A hydraulic valve for the four legs of a demolition robot sits inside the lower frame, and fitters reach it through an opening in the frame's top. Please design the lid.

The opening is 420 mm square with 40 mm corner radii. The top around it is flat, 20 mm thick, and can be tapped. Brick and slag fall on the lid, and people step on it. It needn't be watertight, but the valve stands on a closed floor, and the holes for its hoses begin 23 mm above that. It comes off only for service, and one person should be able to lift it. We need 30 a year.

This lid has to stop rubble, bear a boot and come off by hand. A flat plate does that without ribs or a hinge, so I cut it from 5 mm S235.

At 520 mm square it overlaps the opening by 50 mm all round, which leaves room for the bolts. It weighs 0.52 x 0.52 x 0.005 x 7,850 = 10.6 kg, a fair lift for one person.

Four M12 bolts on a 470 mm square go into threads in the frame's top, so no nuts are needed underneath. The holes are 13.5 mm and lie 25 mm from the edges, midway across the overlap. The corners have a 25 mm radius, concentric with the holes, and leave nothing sharp to catch a hose or a boot. There is no gasket, so some rain will seep in. On level ground it can stand 23 mm deep before it runs out through the hose holes, and deeper at the valve if the floor slopes down away from those holes. The frame's floor therefore needs a 20 mm drain hole at the end away from the hose holes.

The part in build123d (millimetres):

```python
"""Frame hatch."""

import math
from collections import namedtuple
from itertools import pairwise
from build123d import *

Lobe = namedtuple("Lobe", "x y r")
CLEAR = {3: 3.4, 5: 5.5, 8: 9, 10: 11, 12: 13.5, 16: 17.5, 20: 22}  # ISO 273 clearance holes
HATCH_SCREWS = (470, 470)
GUARD_T = 5


def corners(w, h, centre=(0, 0)):
    return [(centre[0] + x * w / 2, centre[1] + y * h / 2) for x in (-1, 1) for y in (-1, 1)]


def contour(points, closed):
    """Lines and arcs through the points. A closed contour runs anticlockwise."""
    count, centres = len(points), [Vector(p[0], p[1]) for p in points]
    radii = [p.r if isinstance(p, Lobe) else 0 for p in points]
    lines = []
    for i in range(count if closed else count - 1):
        j = (i + 1) % count
        reach = centres[j] - centres[i]
        way = reach.normalized().rotate(Axis.Z, -math.degrees(math.asin((radii[j] - radii[i]) / reach.length)))
        out = way.rotate(Axis.Z, -90)
        lines.append([centres[i] + out * radii[i], centres[j] + out * radii[j], way])
    arcs = {}
    for i in range(count) if closed else range(1, count - 1):
        before, after = lines[i - 1], lines[i]
        if len(points[i]) == 3 and not radii[i]:
            back = points[i][2] * math.tan(math.radians(before[2].get_angle(after[2])) / 2)
            before[1], after[0] = before[1] - before[2] * back, after[0] + after[2] * back
        if len(points[i]) == 3:
            arcs[i] = Edge.make_tangent_arc(before[1], before[2], after[0])
    return Wire([e for i, (a, b, _) in enumerate(lines) for e in (arcs.get(i), Edge.make_line(a, b)) if e])


def outline(*points):
    area = sum(a[0] * b[1] - a[1] * b[0] for a, b in pairwise([*points, points[0]]))
    return Face(contour(points if area > 0 else points[::-1], True))


def panel(x0, y0, x1, y1, r=0):
    return outline(*[(x, y, r) if r else (x, y) for x, y in ((x0, y0), (x1, y0), (x1, y1), (x0, y1))])


def pad(w, h, r=0, centre=(0, 0)):
    return panel(centre[0] - w / 2, centre[1] - h / 2, centre[0] + w / 2, centre[1] + h / 2, r)


def holes(points, d, plane=Plane.XY, depth=None):
    with Locations(*[Location(plane) * Pos(*p) for p in points]):
        Hole(d / 2, depth or 5000)


with BuildPart() as part:
    extrude(pad(HATCH_SCREWS[0] + 50, HATCH_SCREWS[1] + 50, 25), GUARD_T)
    holes(corners(*HATCH_SCREWS), CLEAR[12])

result = part.part
```
